Behind an air shower's filter lies a space of unfiltered air. A stepped sheet, the filter seat, forms its front. Design the plate that shuts its end.

Datum: x outward from the passage face, z from the lower deck's top.

- The seat, 1.2 mm 304, has a foot from x 65 to 85. It rises at x 85 to a ledge at z 248.8, runs back to x 210 and rises to the lid at z 1040.8.
- The outer wall is at x 249. The deck's rear flange, 1.2 thick and up to z 18.8, lies against it.
- The joint to the seat must be leak-tested on the bench. Seat and ends then enter the cabinet together through an opening 800 wide; the seat is 720.
- Deck, wall and lid can be joined only from the open side, beyond the seat's end.
- Above the ledge, leave hand room beside the filter, whose back is at x 202.
- Pressure: up to 750 Pa.
- Filtered air on the outer face.
- 600 a year.

A leak here would send dust past the filter, so the joint to the seat should be a continuous weld. The plate is flat where the seat's end meets it and stands 8 mm past the seat's upright and ledge, which leaves a land for the seam.

Flanges 20 mm wide, folded away from the air space, lap deck, outer wall and lid. They are laid in sealant and spot-welded from the open side. With one at each end the seat is 720 + 2 x 20 = 760 mm wide, and passes the 800 opening.

Above the ledge only a strip from x 202 to the wall remains, so a hand can reach in beside the filter. At the lower rear corner a notch clears the deck's own flange, and a small tongue in it is welded to that flange. The notch stays open by 1.8 x 3.6 mm below the tongue and 3 x 1.2 mm above it. Both openings must be filled with sealant from the open side, or dust passes the filter there.

The widest unsupported part spans 163 mm. Its stress is 0.00075 x 163² / 8 x 6 / 1.2² = 10 MPa, so 1.2 mm is ample.

The plate is laser-cut and folded from 304, to weld to the seat, and passivated afterwards.

CAD program (OpenSCAD, mm):

```openscad
// Near plenum end. Shuts the space behind the filter at its right end, seen from the passage. The seat is
// seam-welded to its face, z = 0, and its flanges lap the deck, y = 0, the outer wall and the lid.

$fn = 96;

WIDTH = 1300;
PASSAGE = 800;
SKIN = 1;
PLATE = 1.2;
SEAM = 0.2;  // gap at a welded edge
CORNER_R = 3;  // of cut plates and windows
CABINET_W = (WIDTH - PASSAGE) / 2;
BACK = CABINET_W - SKIN;  // inside of the outer wall
TAB = 20;  // welding flanges
DECK_Z = 570;
LID_Z = 1612;
HEPA = 600;
HEPA_Z = 1120;
SEAT_X = 210;
RISER_X = 85;
SEAT_LAND = 8;
BOTH = [-1, 1];
eps = 0.01;

high = LID_Z - DECK_Z - PLATE;
step = HEPA_Z - HEPA / 2 - DECK_Z - PLATE;

// A pad or notch, from its limits.
module block(x0, x1, y0, y1, z0, z1) {
    translate([x0, y0, z0])
        cube([x1 - x0, y1 - y0, z1 - z0]);
}

// An upright profile on y = 0 with its two lower corners rounded.
module trough(span, depth, r) {
    hull() {
        for (s = BOTH)
            translate([s * (span / 2 - r), r])
                circle(r);
        translate([-span / 2, r])
            square([span, depth - r]);
    }
}

// Section of a sheet t thick with both ends folded up. The inside radius is r.
module folded(span, depth, t, r) {
    difference() {
        trough(span, depth, r + t);
        translate([0, t])
            trough(span - 2 * t, depth, r);
    }
}

// The folded sheet and its two flanges, along z.
module channel(span, run, depth, t, r) {
    linear_extrude(run - 2 * (t + r), center = true)
        folded(span, depth, t, r);
    linear_extrude(run - 2 * (t + SEAM), center = true)  // the flanges meet at their inner edges
        for (s = BOTH)
            translate([s * (span - t) / 2 - t / 2, t + r])
                square([t, depth - t - r]);
}

// A sheet on z = 0 with four flanges folded up and welded at the corners.
module pan(length, width, depth, t, r) {
    rotate([90, 0, 0])
        channel(length, width, depth, t, r);
    rotate([90, 0, 90])
        channel(width, length, depth, t, r);
}

// A flat piece on z = 0 with rounded corners.
module slab(length, width, t, r) {
    linear_extrude(t)
        offset(r)
            square([length - 2 * r, width - 2 * r], center = true);
}

difference() {
    translate([BACK / 2, high / 2, 0])
        pan(BACK, high, TAB, PLATE, PLATE);
    block(-eps, RISER_X - TAB, -eps, high + eps, -eps, TAB + eps);
    translate([(SEAT_X - SEAT_LAND) / 2, step + SEAT_LAND + high / 2, -eps])
        slab(SEAT_X - SEAT_LAND, high, TAB + 2 * eps, CORNER_R);  // room for a hand beside the filter
    block(BACK - 2.5 * PLATE, BACK + eps, -eps, TAB, -eps, TAB + eps);  // the deck's own flange, with the bend reliefs
}
block(BACK - 3 * PLATE, BACK - PLATE - SEAM, 3 * PLATE, TAB - PLATE, 0, PLATE);  // a tongue is welded to that flange
```
